Top surface for the rear of a sprayer trolley that a robot tows and people push by hand: it roofs a battery box and carries 5 kg of gloves and bottles. In mm, x from the mid-plane, y rearward from the axle, z up; the frame leans back 5 degrees, and these axes with it:

- Handle tubes: 25 diameter, axes at x ±192, z 290, running fore and aft, straight from y −106 to 212; in front of that they bend down.
- Battery box: open at the top, its walls at y −143 and 47 ending at z 302.5.
- Two upright posts of 25 diameter at x ±140, y 115 pass through and go on upwards. They stand on a tray below.
- Spray-arm bracket: a 4 mm plate that comes up underneath from x 117, y 180, running outward and 15 degrees rearward, to be welded on.
- Rain and disinfectant. Welded joints are available.
- Yearly need: 50.

Handle tubes and box walls all end at z 302.5, so a flat sheet can lie on both. It is 1.5 mm S235, laser cut without bends, then welded on and powder coated with the frame.

At 386 mm wide it reaches 1 mm past the crown of each handle tube, which leaves the tube's outer side as a bed for the weld. That weld starts at y −106, where the tubes' bend ends; the 40 mm in front of it rest on the box wall. The front edge is at y −146, 3 mm beyond the box wall, so the box is roofed completely. The rear edge is at y 194, which covers about 50 mm of the spray-arm bracket for its weld.

Two 25.4 mm holes let the posts through, and the sheet is welded round them, so that the posts help to support it. A load at the rear edge is the worst. If only the 66 mm behind the posts carries it from one handle tube to the other, 49 N × 384/4 = 4.7 N m gives about 190 MPa, below the 235 MPa yield. Corners are rounded to 6 mm for hands. The laser leaves the edges sharp, so those of the outline are broken by 0.3 mm on both faces before welding and coating. The edges of the post holes stay as cut: they lie close round the posts, where the weld goes.

The sheet has no rim and slopes 5 degrees down to the rear, so alone it doesn't keep loose bottles on a moving trolley. Gloves and bottles therefore ride in a bought openwork plastic crate of 300 × 200 × 120 mm, which lets the rain run out. It stands in front of the posts with its long side against them, and is held by two straps, each passed through its wall and round a post. There it lies mostly over the box, so a load at the rear edge is still the worst.

The model, in CadQuery:

```python
"""Shelf."""

import cadquery as cq

TUBE_D = 25
SIDE_X = 192
HANDLE_Z = 290
REEL_X = 140
REEL_Y = 115
SHELF_T = 1.5
BOX_Y = (-143, 47)
SHELF_Z = HANDLE_Z + TUBE_D / 2
SHELF_END = 194
EDGE_BREAK = 0.3  # on the outline, which hands can reach

shelf = (
    cq.Workplane("XY", origin=(0, BOX_Y[0] - 3, SHELF_Z))
    .box(2 * (SIDE_X + 1), SHELF_END - (BOX_Y[0] - 3), SHELF_T, centered=(True, False, False))
    .edges("|Z")
    .fillet(6)
    .faces("|Z")
    .edges()
    .chamfer(EDGE_BREAK)  # before the post holes, which stay as cut for their welds
    .faces(">Z")
    .workplane(origin=(0, 0, SHELF_Z + SHELF_T))
    .pushPoints([(REEL_X, REEL_Y), (-REEL_X, REEL_Y)])
    .hole(TUBE_D + 0.4)
)

result = shelf
```
